Only 200 of these are needed a year, one per spraying drone. It holds the pump on a leg.

Datum: the leg's axis, level with the pump's shaft; z runs up the leg, x outward, y to the rear.

- **Leg:** 18 mm aluminium tube with no hole here. A fitting on it ends 32 mm below the datum.
- **Pump:** 385 g, its centre at y = -57. Its flat foot faces the leg at y = -27, with M4 threads right through its 7 mm at x = -20 and 22, z = ±15, and at least 1 mm free behind them.

The pump shakes as it runs, and the aircraft pulls up to 2.3 g. The pump must come off without disturbing the leg. Wet, with crop chemicals, up to 45 °C.

For 200 a year I would not pay for a mould, and the load is small: 0.385 x 9.81 x 2.3 = 9 N at 57 mm, or 0.5 N m. Printed PA12 carries that, does not corrode, and makes collar, web and plate in one piece.

The collar is 26 mm across and 36 mm long, so it resists tilting and shaking over a good length of leg. A 1.5 mm slit and an M3 screw through two ears close it on the tube without a hole in the leg.

A web 12 mm wide leads to a plate of 54 x 42 mm, 5 mm thick, against the pump's foot. An M4 x 12 screw then uses the full 7 mm of thread. The plate stands 9 mm off the collar, and its holes lie outside the collar's width. A key reaches all four screws past the leg, and the pump comes off with the collar still tight.

CAD program (build123d, mm):

```python
"""Pump bracket."""

from build123d import *

LEAD_IN = 0.5
TUBE_D = 18
LEG_Y = 121
COLLAR_D, COLLAR_L, COLLAR_PINCH = 26, 36, 16
PUMP_Y = 64
PUMP_FOOT = 30
PUMP_SCREWS = [(x, z) for x in (-20, 22) for z in (-15, 15)]
CLEAR = {3: 3.4, 4: 4.5, 5: 5.5}
UP = (0, 0, 1)
NORTH = (0, 1, 0)
FOOT = (Align.CENTER, Align.CENTER, Align.MIN)
CUT = Mode.SUBTRACT


def rod(d, start, way, length, mode=Mode.ADD):
    with Locations(Plane(start, z_dir=way)):
        Cylinder(d / 2, length, align=FOOT, mode=mode)


def hole(d, start, way, depth):
    rod(d, start, way, depth, CUT)


def mouth(d, start, way):
    """The lead-in of a bore."""
    with Locations(Plane(start, z_dir=way)):
        Cone(d / 2 + LEAD_IN, d / 2, LEAD_IN, align=FOOT, mode=CUT)


def block(x, y, z, mode=Mode.ADD):
    """A box between the limits x, y and z."""
    with Locations((min(x), min(y), min(z))):
        Box(*(abs(b - a) for a, b in (x, y, z)), align=Align.MIN, mode=mode)


def both(size):
    return -size / 2, size / 2


PUMP_BACK, PUMP_PLATE = PUMP_Y + PUMP_FOOT - LEG_Y, 5

with BuildPart() as bracket:
    Cylinder(COLLAR_D / 2, COLLAR_L)
    block((0, COLLAR_PINCH + 4.5), both(10), both(12))          # ears for the pinch screw
    block(both(12), (PUMP_BACK, 0), both(COLLAR_L))
    with BuildSketch(Plane.XZ.offset(-PUMP_BACK)):
        with Locations((1, 0)):
            RectangleRounded(54, 42, 5)
        with Locations(*PUMP_SCREWS):
            Circle(CLEAR[4] / 2, mode=CUT)
    extrude(amount=-PUMP_PLATE)
    hole(TUBE_D, (0, 0, -COLLAR_L), UP, 2 * COLLAR_L)
    block((0, COLLAR_D), both(1.5), both(2 * COLLAR_L), CUT)
    hole(CLEAR[3], (COLLAR_PINCH, -6, 0), NORTH, 12)
    for s in (1, -1):
        mouth(TUBE_D, (0, 0, s * COLLAR_L / 2), (0, 0, -s))

result = bracket.part
```
